Design the middle body of a small servomotor. It grips the stator, lines up both end pieces and leads about 50 W of heat away.

Measured from its front face:
- End pieces meet it at 0 and 41 mm. Their spigots are 54.97 to 54.995 mm across, 3.3 mm long in front and 3 mm behind. An O-ring of 1 mm cord lies round each.
- The stator is a steel ring, 55.09 mm across and 25 mm long, with its front at 12.5 mm. It must hold 2.5 N m up to 100 °C. A plastic fin on its front end, 2 mm wide with its back at radius 27 mm, lies on the +X side and sets its angle.
- Four M3 screws pass through, one at (17, 27.5), the others at quarter turns.
- A 2 mm dowel enters each end by 3 mm at (-12.4, 27.7).
- M4 mounting bolts with 7 mm heads need access at (±24.75, ±24.75).
- The outside is flush with a 60 mm square flange whose sides swell by 1 mm. IP65; 3,000 a year.

Apart from the two dowel holes, everything outside the bore runs straight through, so one extruded profile gives the swelling sides, the corner reliefs for the bolts, four 3.6 mm screw holes and the keyway. It is sawn, faced to 41 mm and bored, and a dowel hole is drilled and reamed in each end.

One diameter, 55 H7, takes the stator and both spigots. The ledge parts this bore, so both lengths are cut in one clamping, the front one by a tool that reaches through the ledge. That keeps them in line. The ring is at least 0.06 mm tight. Aluminium outgrows steel by 55 x 11e-6 x 80 = 0.05 mm at 100 °C, so it still grips. Heated to 200 °C, the bore opens by about 0.23 mm and drops over the ring. A lead-in 0.3 mm wide guides it.

A ledge of 52.4 mm bore stops the stator at 12.5 mm. The 2.1 mm keyway survives only in this ledge, where the fin finds it. Steps 0.75 mm deep at both ends squeeze the O-rings by 25%. The wall is 3.5 mm at mid-side and about 3 mm behind the reliefs.

The model, in build123d:

```python
"""Stator housing."""

import functools
import math
from build123d import *

SIDE = 60  # square, over the corners
BULGE = 1  # each side of flange and housing swells by this
CORNER_R = 4.5
RELIEF_AT = 20.2  # walls of the corner reliefs, from the axis
RELIEF_R = 4.8
RELIEF_EDGE_R = 1.6
STOCK = 0.5  # left in the extruded bore, for machining the ledge
SEAL_DEPTH = 0.75  # of every gland: squeezes the cord by 25%
SEAL_STEP = 1.3  # width of the glands in the housing's ends
TIE_AT = (17, 27.5)  # one of four tie screws
DOWEL_AT = (-12.4, 27.7)  # one in each end; clocks the end pieces to the housing
DOWEL_D = 2
DOWEL_SEAT = (1.8, 4.2, 3.5)  # drill, its depth, reamed depth
FLANGE_T = 9
HOUSING_LENGTH = 41
HOUSING_BORE = 55  # takes the stator and both spigots
HOUSING_LEAD = (0.3, 0.5)  # guides the stator in: width, length
LEDGE_D = 52.4  # the stator stops on this ledge
LEDGE_START = 3.7
KEYWAY = (2.1, 27.2)  # in the ledge, as extruded; clocks the stator: width, radius of its floor
HOUSING_TIE_HOLE = 3.6
STACK_AT = 21.5
UNDER = (Align.CENTER, Align.CENTER, Align.MAX)


def level(z):
    return Plane.XY.offset(z)


def slope(degrees):
    return math.tan(math.radians(degrees))


def turned(point, degrees):
    return tuple(Vector(point).rotate(Axis.Z, degrees))[:2]


def around(point, count):
    """The point, repeated evenly about the axis."""
    return [turned(point, 360 / count * k) for k in range(count)]


TIE_SCREWS = around(TIE_AT, 4)


def outline(points, plane=Plane.XZ):
    """A closed outline through (u, v) or (u, v, corner radius). On XZ it is a half section, to be revolved."""
    with BuildSketch(plane) as sketch:
        with BuildLine():
            Polyline([p[:2] for p in points], close=True)
        make_face()
        for u, v, radius in (p for p in points if len(p) == 3):
            fillet(sketch.vertices().sort_by_distance((u, v, 0))[0], radius)
    return sketch.sketch


def bulged_square(z, less=0):
    half = SIDE / 2 - less
    corners, middles = around((half, half), 4), around((0, half + BULGE), 4)
    with BuildSketch(level(z)) as sketch:
        with BuildLine():
            for k in range(4):
                ThreePointArc(corners[k], middles[k], corners[(k + 1) % 4])
        make_face()
        fillet(sketch.vertices(), CORNER_R - less)
    return sketch.sketch


def relief(z, shift=0):
    """The corner relief that gives room to a mounting bolt; its edges roll over into the sides."""
    wall, lip, far = RELIEF_AT + shift, SIDE / 2 + 0.3 + shift, SIDE
    return outline([(wall, wall, RELIEF_R), (lip, wall, RELIEF_EDGE_R), (lip + 2, wall - 6), (far, wall - 6), (far, far),
                    (wall - 6, far), (wall - 6, lip + 2), (wall, lip, RELIEF_EDGE_R)], level(z))


def drilled(d, depth):
    """Half section of a hole from z = 0 down, with the drill's point."""
    return outline([(0, 0), (d / 2, 0), (d / 2, -depth), (0, -depth - d / 2 * slope(20))])


def blind_hole(d, depth, wider=None):
    """A drilled hole from z = 0 down; wider: diameter and depth to which it is tapped or reamed."""
    with BuildPart() as hole:
        revolve(drilled(d, depth))
        if wider:
            Cylinder(wider[0] / 2, wider[1], align=UNDER)
    return hole.part


def dowel_seat():
    drill, depth, reamed = DOWEL_SEAT
    return blind_hole(drill, depth, (DOWEL_D, reamed))


def from_front(z, *points):
    """Places for holes that go in toward the rear."""
    return [Location((x, y, z), (180, 0, 0)) for x, y in points]


def from_rear(z, *points):
    return [Location((x, y, z)) for x, y in points]


STACK_SHOULDER = STACK_AT - FLANGE_T
HOUSING_R, REAR_GLAND_AT = HOUSING_BORE / 2, HOUSING_LENGTH - SEAL_DEPTH
HOUSING_REAR_BORE = [(HOUSING_R + SEAL_STEP, HOUSING_LENGTH), (HOUSING_R + SEAL_STEP, REAR_GLAND_AT), (HOUSING_R + HOUSING_LEAD[0], REAR_GLAND_AT),
                     (HOUSING_R, REAR_GLAND_AT - HOUSING_LEAD[1]), (HOUSING_R, STACK_SHOULDER), (LEDGE_D / 2, STACK_SHOULDER), (LEDGE_D / 2, 0)]
HOUSING_FRONT_BORE = [(HOUSING_R + SEAL_STEP, 0), (HOUSING_R + SEAL_STEP, SEAL_DEPTH), (HOUSING_R, SEAL_DEPTH), (HOUSING_R, LEDGE_START)]


def housing_section():
    """The extruded profile."""
    with BuildSketch() as section:
        add(bulged_square(0))
        with PolarLocations(0, 4):
            add(relief(0), mode=Mode.SUBTRACT)
        Circle(LEDGE_D / 2 - STOCK, mode=Mode.SUBTRACT)
        Rectangle(KEYWAY[1], KEYWAY[0], align=(Align.MIN, Align.CENTER), mode=Mode.SUBTRACT)
        fillet(section.vertices().sort_by_distance((LEDGE_D / 2, 0, 0))[:4], 0.4)
        with Locations(TIE_SCREWS):
            Circle(HOUSING_TIE_HOLE / 2, mode=Mode.SUBTRACT)
    return section.sketch


@functools.cache
def make_stator_housing():
    with BuildPart() as housing:
        extrude(housing_section(), amount=HOUSING_LENGTH)
        revolve(outline([(0, HOUSING_LENGTH), *HOUSING_REAR_BORE, (0, 0)]), mode=Mode.SUBTRACT)
        revolve(outline([(0, 0), *HOUSING_FRONT_BORE, (0, LEDGE_START)]), mode=Mode.SUBTRACT)
        with Locations(from_front(0, DOWEL_AT) + from_rear(HOUSING_LENGTH, DOWEL_AT)):
            add(dowel_seat(), mode=Mode.SUBTRACT)
    return housing.part


result = make_stator_housing()
```
